Please design the outer thigh member of a powered leg brace. Ten a year, used indoors beside the wearer's clothes. Datum: knee axis, y up the thigh, x forward, z outward from the member's inner face.

The knee housing grips its lower end in a 4 mm gap, 30 wide, with M4 bolts at (±9.5, 42), (±9.5, 57) and (0, 70), and 4 mm dowels at (0, 42) and (0, 59). The joint's parts fill a radius of 34 about the knee.

A cable block 10 mm long sits on the outer face at y = 200, with tapped M4 holes at x = ±8. A thigh cuff lies on the inner face, with M4 inserts at x = ±8, y = 189 and 212.

A cable pushes the block toward the knee with 645 N, at x = 20.9 and z = 8. The cuff adds 122 N fore and aft, acting at y = 164.

The housing's gap fixes the thickness at 4 mm, so this is a flat piece, laser-cut from 7075 plate. Dowel holes and countersinks follow in a jig.

It is 30 mm wide, like its seat, and runs from y = 36.5, which is 2.5 mm clear of the joint's parts, to 221. The lower dowel hole fits closely. The upper one is 4.2 mm, so the pair cannot bind on a small error of spacing.

The block's screws are countersunk from the inside, where the cuff lies flat. The cuff's are countersunk from the outside, and their heads clear the block by 1.5 mm or more.

The cable load is off centre. Outward, 645 N × 6 mm gives 3.9 Nm. At the lower cuff screws, whose countersinks leave 12 mm of the outer face, that is about 92 MPa. Bending in the plane and compression add about 50 MPa. 7075 yields near 500.

CAD program (OpenSCAD, mm):

```openscad
// Thigh link.

$fn = 96;

CLEAR = 4.5;  // M4
SUNK_HEAD = 8.96;  // M4, ISO 10642
DOWEL = 4;
DOWEL_CLEAR = 4.2;
LEAD_IN = 0.3;
NECK_W = 30;
NECK_START = 36.5;
NECK_BOLTS = [[-9.5, 42], [9.5, 42], [-9.5, 57], [9.5, 57], [0, 70]];
NECK_DOWELS = [[0, 42], [0, 59]];
LINK_T = 4;
THIGH_TOP = 221;
THIGH_BLOCK = 200;
THIGH_SCREW_X = 8;
THIGH_SCREW_LEVELS = [212, 189];
BLOCK_SCREW_X = 8;
eps = 0.01;

function both(x, y = 0) = [[x, y], [-x, y]];

THIGH_CUFF_SCREWS = [for (y = THIGH_SCREW_LEVELS) each both(THIGH_SCREW_X, y)];

// A closed outline around corners [x, y, radius], each given by its arc's centre.
module rounded(corners) {
    hull()
        for (c = corners)
            translate([c[0], c[1]]) circle(c[2]);
}

module hole(d) {
    translate([0, 0, -eps]) cylinder(d = d, h = LINK_T + 2 * eps);
}

// A through hole with a 90 degree countersink, down from z = 0.
module countersunk(d, head) {
    rotate_extrude()
        polygon([
            [0, -LINK_T - eps],
            [d / 2, -LINK_T - eps],
            [d / 2, -(head - d) / 2],
            [head / 2 + eps, eps],
            [0, eps]
        ]);
}

// Clearance hole and countersink for an ISO 10642 screw.
module sunk() {
    countersunk(CLEAR, SUNK_HEAD);
}

// A reamed or bored hole with its lead-in.
module seat(d) {
    countersunk(d, d + 2 * LEAD_IN);
}

// A link that ends between the cheeks of a joint and carries that joint's sheath block.
module upper_link(width, top, block) {
    low_r = 2;
    top_r = 4;
    difference() {
        linear_extrude(LINK_T)
            rounded([
                [-width / 2 + low_r, NECK_START + low_r, low_r],
                [width / 2 - low_r, NECK_START + low_r, low_r],
                [width / 2 - top_r, top - top_r, top_r],
                [-width / 2 + top_r, top - top_r, top_r]
            ]);
        for (p = NECK_BOLTS)
            translate(p) hole(CLEAR);
        translate(NECK_DOWELS[0]) rotate([0, 180, 0]) seat(DOWEL);
        translate(NECK_DOWELS[1]) hole(DOWEL_CLEAR);
        for (p = both(BLOCK_SCREW_X, block))
            translate(p) rotate([0, 180, 0]) sunk();
    }
}

module thigh_link() {
    difference() {
        upper_link(NECK_W, THIGH_TOP, THIGH_BLOCK);
        for (p = THIGH_CUFF_SCREWS)
            translate([p[0], p[1], LINK_T]) sunk();
    }
}

thigh_link();
```
